Three screws clamp a stack of pump stages between a cover and an end plate. Each needs a distance piece that stops the plate, so that screw torque cannot squeeze the stack further.
- Datum: the flat front of a 10 mm round block on the cover, tapped M5.
- The plate's near face is 68.0 mm from the datum when it just touches the stack. The screw must then spring it 0.1 to 0.2 mm before it stops.
- An M5 screw runs through the middle, and the hole in the plate is 5.5 mm.
- Clamping force: 3 kN a screw.
- The stack's outside passes 5.15 mm from the screw's axis.
- It stands in clean water up to 60 °C.
- 60,000 a year.

Only the length has to be accurate: 67.85 mm, which lets the plate spring 0.15 mm before it meets the sleeve. A plain tube does the job, sawn and then faced at both ends. It is 304, since it stands in the water.

The 5.6 mm bore clears the screw. The 8 mm outside leaves 1.15 mm to the stack and a ring wide enough to bear on both the block and the plate. Its section is 25.6 mm², so 3 kN presses it to 117 MPa, against about 215 MPa yield for soft 304.

The model, in OpenSCAD:

```openscad
// Tie sleeve.

$fn = 96;

COVER_X = 156;
STAGES = 4;
PITCH = 18;
SECTION_DEPTH = 10;
BLOCK_L = 14;
FIXING_T = 3;
SLEEVE_D = 8;
SLEEVE_BORE = 5.6;
NIP = 0.15;  // the fixing plate springs so far before it stops on the tie sleeves
STAGE_X = [for (k = [0 : STAGES - 1]) COVER_X - PITCH * (STAGES - k)];
FIXING_X = STAGE_X[0] - SECTION_DEPTH - FIXING_T;
SLEEVE_L = COVER_X - BLOCK_L - FIXING_X - FIXING_T - NIP;

linear_extrude(height = SLEEVE_L)
    difference() {
        circle(d = SLEEVE_D);
        circle(d = SLEEVE_BORE);
    }
```
